Turning a handwheel must slide a tailstock quill 40 mm without the screw itself moving along. Datum: the block's rear face; the quill lies on the minus side.
- Quill: left-hand M10 x 1.5 thread, 18 mm long from its rear end, which travels from −0.5 to −40.5 mm. Beyond the thread its bore is 10.5 mm and clear to 70 mm from that end.
- Bronze bush: 12 mm bore, thrust face at 3 mm, in a 21 mm recess. The back of the cap is at 10 mm. End play 0.1 mm.
- An M8 washer (1.6 mm) and nut (6.8 mm) hold the screw from behind.
- Handwheel: hub face at 18.5 mm, 17 mm long, 6.5 mm bore, 2 x 2 x 12 mm key.
- 180 N toward the handwheel; 1 N m by hand.
- Quantity: 2,000 a year.

One turned piece of C45 does all the jobs in a row, with the key seat milled afterwards. It is 93 mm long.

The M10 thread runs to −58 mm, so the quill keeps about 17 mm of thread fully out and 15 mm fully in. A relief 8 mm across ends it at the collar.

The collar, 18 x 3 mm, takes the 180 N on the bush at under 2 MPa. Behind it an 11.95 mm journal ends in a shoulder at 10.1 mm. The washer clamps against that shoulder and not against the cap, which sets the 0.1 mm end play however hard the nut is tightened.

The M8 thread follows, then a 6.47 mm seat for the handwheel. That seat is thinner than the nut's thread, so the nut passes over it. The key seat is 1.2 mm deep, measured from the 6.5 mm bore size.

The part in FreeCAD (millimetres):

```python
"""Feed screw."""

import FreeCAD as App
import Part
from FreeCAD import Vector

LEAD_IN = 0.5
SLIP_FIT = 0.03
CAP_T = 10
BUSH_BORE = 12
FEED_D, FEED_TIP, FEED_RELIEF, FEED_COLLAR_D, FEED_COLLAR_T, FEED_PLAY = 10, -58, (8, 3.15), 18, 3, 0.1  # left hand: clockwise feeds the centre
FEED_JOURNAL_D, FEED_JOURNAL_END = BUSH_BORE - 0.05, CAP_T + FEED_PLAY
TAIL_D, TAIL_END, TAIL_RELIEF = 8, 35, (6.2, 2)
FEED_WASHER, NUT_T = (8.4, 16, 1.6), 6.8
HANDWHEEL_BORE = 6.5
FEED_KEY_W = 2
FEED_KEY_L = 12
FEED_KEY_SUNK = 1.2
NAVE_L = 17


def stepped(start, steps, inside=False, edge=LEAD_IN):
    """(r, z) along a shaft or bore of steps (diameter, end), with a lead-in on each edge."""
    way, points = -1 if inside else 1, []
    for k, (d, end) in enumerate(steps):
        r = d / 2
        before = min(edge, way * (r - steps[k - 1][0] / 2)) if k else edge
        after = min(edge, way * (r - steps[k + 1][0] / 2)) if k + 1 < len(steps) else edge
        points += [(r - way * before, start), (r, start + before)] if before > 0 else [(r, start)]
        points += [(r, end - after), (r - way * after, end)] if after > 0 else [(r, end)]
        start = end
    return [p for k, p in enumerate(points) if not k or abs(p[0] - points[k - 1][0]) + abs(p[1] - points[k - 1][1]) > 1e-6]


def section(outer, inner=None):
    """Half section of a round piece between two runs of (r, z); solid if there is no inner one."""
    points = [*outer, *(inner or [(0, outer[0][1]), (0, outer[-1][1])])[::-1]]
    corners = [Vector(r, 0, z) for r, z in points]
    return Part.Face(Part.makePolygon(corners + corners[:1]))


def keyseat(length, width, x, z):
    r, h = width / 2, length / 2 - width / 2
    a, b = Vector(x, -r, z - h), Vector(x, r, z - h)
    c, d = Vector(x, r, z + h), Vector(x, -r, z + h)
    return Part.Face(Part.Wire([
        Part.Arc(a, Vector(x, 0, z - length / 2), b).toShape(),
        Part.LineSegment(b, c).toShape(),
        Part.Arc(c, Vector(x, 0, z + length / 2), d).toShape(),
        Part.LineSegment(d, a).toShape(),
    ]))


FEED_NUT_Z = FEED_JOURNAL_END + FEED_WASHER[2]
HANDWHEEL_Z = FEED_NUT_Z + NUT_T
TAIL_THREAD_END, FEED_SEAT_D, FEED_KEY_Z = HANDWHEEL_Z + LEAD_IN, HANDWHEEL_BORE - SLIP_FIT, HANDWHEEL_Z + NAVE_L / 2
FEED_OUT = stepped(FEED_TIP, [(FEED_D, 0), (FEED_COLLAR_D, FEED_COLLAR_T), (FEED_JOURNAL_D, FEED_JOURNAL_END), (TAIL_D, TAIL_THREAD_END), (FEED_SEAT_D, TAIL_END)])
FEED_RELIEFS = [(FEED_RELIEF[0], -FEED_RELIEF[1], 0), (TAIL_RELIEF[0], FEED_JOURNAL_END, FEED_JOURNAL_END + TAIL_RELIEF[1])]

screw = section(FEED_OUT).revolve(Vector(0, 0, 0), Vector(0, 0, 1), 360)
for d, start, end in FEED_RELIEFS:
    relief = section([(FEED_D, start), (FEED_D, end)], [(d / 2, start), (d / 2, end)])
    screw = screw.cut(relief.revolve(Vector(0, 0, 0), Vector(0, 0, 1), 360))
key = keyseat(FEED_KEY_L, FEED_KEY_W, HANDWHEEL_BORE / 2 - FEED_KEY_SUNK, FEED_KEY_Z)
screw = screw.cut(key.extrude(Vector(FEED_KEY_W, 0, 0)))

result = screw.removeSplitter()
Part.show(result)
```
